The thin clear lid over each dirt basket needs a stiff surround, which also guards its latch. The datum lies on the dome's axis, with x along it, z up through the lid's middle and y toward the hinge.

- Dome: 212 mm radius about the datum. Two screw wells near x ±130, y −48 should be hidden.
- Lid: polycarbonate, 2.5 mm, x ±123, y −67 to 62.5. Its outer face has a 218.5 mm radius about y −5.6, z −1.5. Across, it is nearly flat to x 131, then turns down on a 96.5 mm radius. 3.1 mm holes at x ±40 and ±90, y −47.
- Latch: 38 mm wide thumb pad, y −58 to −50, pushed about 4 mm toward the hinge.

The lid must stay clear to see through. Thrown open by 193°, it lands on the dome with this part. Sun, pool water. 40,000 a year.

A U keeps the view free: a bar 20 mm wide across the front and an arm 16 mm wide along each side, up to x ±137. That also covers the two screw wells. Polycarbonate takes the landings, and being the lid's own material it can be welded on ultrasonically, so no screws show.

The frame lies 2.5 mm thick on the lid's face. Outside the lid it turns down in a skirt that ends 0.5 mm above the dome, so it never holds the lid off its seat. This box-like edge, 7 to 9 mm high over the dome, gives the stiffness. Four 3 mm pegs enter the lid's holes and place it for welding. With a smooth face on the lid, and pegs that have 0.1 mm of play in their holes, the ultrasound would find nothing to melt first, and the weld would be patchy. So the face that meets the lid has pointed ridges, 0.5 mm high with a 60° tip. They run along both edges of the bar, with a gap where the latch's window opens through one, and along the arms' 2 mm lap on the lid. Welding melts them, and the frame sinks on to the lid's face.

The latch's window is about 0.3 mm wider than the pad on each side. It runs 5 mm further toward the hinge than the lid's own window and opens there through the bar's edge, so the thumb can push the pad its full way.

CAD program (CadQuery, mm):

```python
"""Lid frame."""

import math
import cadquery as cq

THIN = 2.5  # covers, lids, handle and wheels
DRAFT = 0.6
DOME_R = 212
DOME_ARCS = [(8000, 0.94), (90, 30), (8, 57)]  # crown, shoulder and edge: radius, angle
LID_X = 123
LID_REAR = 62.5
LID_H = 6.5
LID_SHIFT = (-5.6, -1.5)  # the lid's face is the dome's, grown and moved so far, so that it sinks toward the hinge
FRAME_X, FRAME_IN, FRAME_FRONT, FRAME_BAR, FRAME_REAR = 137, 121, -62, -42, 28
FRAME_PEGS = [(x, -47) for x in (-90, -40, 40, 90)]
RIDGE_H, RIDGE_ROOT = 0.5, 0.3  # the weld ridges' height, and how far they reach into the frame
FRAME_RIDGES = [((-120, -60), (120, -60)), *(line for s in (-1, 1) for line in (((21 * s, -43.5), (120 * s, -43.5)), ((122 * s, -60), (122 * s, 24))))]
LATCH_W = 38
LATCH_WINDOW = (-58.3, -46.3)
LATCH_GAP = 0.25


def tan(degrees):
    return math.tan(math.radians(degrees))


def post(d, z0, z1, draft=DRAFT):
    """A round post or core pin, d across at z0 and narrowing toward z1."""
    height = abs(z1 - z0)
    return cq.Solid.makeCone(d / 2, d / 2 - height * tan(draft), height, cq.Vector(0, 0, z0), cq.Vector(0, 0, z1 - z0))


def block(length, width, corner, z0, z1, draft=DRAFT):
    """A rounded block of that size at z0, narrowing toward z1."""
    outline = cq.Sketch().rect(length, width).vertices().fillet(corner)
    plane = cq.Plane(origin=(0, 0, z0), xDir=(1, 0, 0), normal=(0, 0, z1 - z0))
    return cq.Workplane(plane).placeSketch(outline).extrude(abs(z1 - z0), taper=draft)


def dome_round(out):
    """What lies inside the dome's surface grown by out, about an axis through the origin."""
    x, z, heading = 0, -DOME_R - out, 0
    arcs = []
    for radius, angle in DOME_ARCS:
        r, turn = radius + out, math.radians(angle)
        cx, cz = x - r * math.sin(heading), z + r * math.cos(heading)
        middle, end = [(cx + r * math.sin(heading + t), cz - r * math.cos(heading + t)) for t in (turn / 2, turn)]
        arcs.append((middle, end))
        (x, z), heading = end, heading + turn
    foot = x - z / math.tan(heading)
    (_, crown), (shoulder_mid, shoulder), (edge_mid, edge) = arcs

    def left(point):
        return (-point[0], point[1])

    return (
        cq.Workplane("XZ")
        .moveTo(*left(crown))
        .threePointArc((0, -DOME_R - out), crown)
        .threePointArc(shoulder_mid, shoulder)
        .threePointArc(edge_mid, edge)
        .lineTo(foot, 0)
        .lineTo(-foot, 0)
        .lineTo(*left(edge))
        .threePointArc(left(edge_mid), left(shoulder))
        .threePointArc(left(shoulder_mid), left(crown))
        .close()
        .revolve(360, (0, 0, 0), (1, 0, 0))
    )


def lid_round(out):
    """What lies inside the lid's face grown by out."""
    return dome_round(LID_H + out).translate((0, *LID_SHIFT))


def lid_prism(half, front, rear, corner):
    """A drafted prism through the lid, of that size at the height of its rim."""
    return block(2 * half + 0.2, rear - front + 0.2, corner, 190, 230).translate((0, (front + rear) / 2, 0))


def latch_window():
    window = block(LATCH_W + 2 * LATCH_GAP + 0.3, LATCH_WINDOW[1] - LATCH_WINDOW[0] + 0.2, 0.5, 222, 206.5)
    return window.translate((0, sum(LATCH_WINDOW) / 2, 0))


def lid_point(x, y):
    """The point of the lid's face at x, y, on its crown."""
    crown = DOME_ARCS[0][0] + LID_H
    radius = DOME_R + LID_H - crown + math.sqrt(crown**2 - x**2)
    return cq.Vector(x, y, math.sqrt(radius**2 - (y - LID_SHIFT[0]) ** 2) + LID_SHIFT[1])


def weld_ridge(a, b):
    """A ridge with a 60 degree tip, from a to b along the lid's face. It is drawn as moulded; the ultrasound melts it into the lid."""
    line = cq.Edge.makeThreePointArc(lid_point(*a), lid_point((a[0] + b[0]) / 2, (a[1] + b[1]) / 2), lid_point(*b))
    half = (RIDGE_H + RIDGE_ROOT) * tan(30)
    along = line.tangentAt(0)
    plane = cq.Plane(origin=lid_point(*a), xDir=cq.Vector(0, 0, 1).cross(along), normal=along)
    return (
        cq.Workplane(plane)
        .polyline([(0, -RIDGE_H), (half, RIDGE_ROOT), (-half, RIDGE_ROOT)])
        .close()
        .sweep(cq.Workplane(obj=line))
    )


def frame_room():
    return lid_round(0).intersect(lid_prism(FRAME_X - THIN, FRAME_FRONT - 10, FRAME_REAR - THIN, 2))


def make_lid_frame():
    """A U that stiffens the lid and surrounds its latch."""
    frame = (
        lid_round(THIN)
        .intersect(lid_prism(FRAME_X, FRAME_FRONT, FRAME_REAR, 5))
        .cut(dome_round(0.5))
        .cut(frame_room())
        .cut(lid_round(0).intersect(lid_prism(LID_X + 0.5, 0, LID_REAR, 2)))  # the lid passes under the ends of the arms
        .cut(block(2 * FRAME_IN, 100, 5, 225, 195).translate((0, FRAME_BAR + 50, 0)))
        .cut(latch_window())
        .cut(latch_window().translate((0, 5, 0)))
    )
    for x, y in FRAME_PEGS:
        frame = frame.union(cq.Workplane(obj=post(3, 214.6, 210.5, 1).translate(cq.Vector(x, y, 0))))
    for a, b in FRAME_RIDGES:
        frame = frame.union(weld_ridge(a, b))
    return frame


result = make_lid_frame()
```
